- Gives a running robot's foot its grip and softens its landing.
- Datum: below the ankle's centre, on the foot's underside; x forward.
- Foot: printed nylon, flat from x = −116 to 78. Its toe then bends up by 17° over a 40 mm radius and ends near x = 148.
- The underside is 67 mm wide at the heel and 79 at the ball. From x = −106 to 104 it is open between ribs: only these and an edge 6 to 12 mm wide offer a surface.
- The ankle is 76 mm above the underside and must end up 80 mm above the floor.
- Load: up to 1.8 kN, at times on the ball of the foot alone.
- Smooth, dry laboratory floors. It wears, so it must be replaceable.
- Four a year, with spares.

The ankle's height leaves 4 mm for the sole, a stock thickness of sheet. Natural rubber grips a dry floor well. At four a year it is cut from sheet, and bends round the toe as it is glued on; a moulded sole would need a tool.

It is 66 mm wide, half a millimetre inside the heel on each side, so no lip hangs over to peel. That width also covers about 6 mm of the foot's edge on each side, where much of the glue holds, and closes the open bays.

From x = −115 it runs flat, then follows the toe's bend and ends about 133 mm ahead of the ankle. The foot can so roll off its ball and still have rubber under it. The heel's corners are rounded to 13 mm. A worn sole is peeled off and a new one glued on.

The part in FreeCAD (millimetres):

```python
"""Sole, as it lies on the foot. z = 0 is the ankle's centre; the brief's datum, the foot's underside, is at z = -76."""

import math
import FreeCAD as App
import Part
from FreeCAD import Vector

ANKLE_HEIGHT = 80


def polar(radius, angle, centre=(0, 0)):
    return (centre[0] + radius * math.cos(math.radians(angle)), centre[1] + radius * math.sin(math.radians(angle)))


SOLE_T = 4
SOLE_TOP = SOLE_T - ANKLE_HEIGHT
SOLE_HALF = 33
SOLE_CORNER = 13
SOLE_TOE = 44
HEEL, BALL_OF_FOOT, TOE_RISE, TOE_BEND_R = -116, 78, 17, 40


def under_foot(grow=0):
    """Points along the sole's top from heel to toe, seen from the side: the middle three lie on the toe bend."""
    centre = (BALL_OF_FOOT, SOLE_TOP + TOE_BEND_R)
    radius = TOE_BEND_R + grow
    bend = [polar(radius, -90 + TOE_RISE * t, centre) for t in (0, 0.5, 1)]
    points = [(HEEL + 1, centre[1] - radius), *bend, polar(SOLE_TOE, TOE_RISE, bend[-1])]
    return [Vector(x, -SOLE_HALF, z) for x, z in points]


top = under_foot()
bottom = under_foot(SOLE_T)
profile = Part.Wire([
    Part.LineSegment(bottom[0], bottom[1]).toShape(),
    Part.Arc(bottom[1], bottom[2], bottom[3]).toShape(),
    Part.LineSegment(bottom[3], bottom[4]).toShape(),
    Part.LineSegment(bottom[4], top[4]).toShape(),
    Part.LineSegment(top[4], top[3]).toShape(),
    Part.Arc(top[3], top[2], top[1]).toShape(),
    Part.LineSegment(top[1], top[0]).toShape(),
    Part.LineSegment(top[0], bottom[0]).toShape(),
])
sole = Part.Face(profile).extrude(Vector(0, 2 * SOLE_HALF, 0))

# the heel's two upright corners
corners = [e for e in sole.Edges if e.BoundBox.XMax < HEEL + 1.01 and e.BoundBox.YLength < 0.01]
sole = sole.makeFillet(SOLE_CORNER, corners)

result = sole
Part.show(result)
```
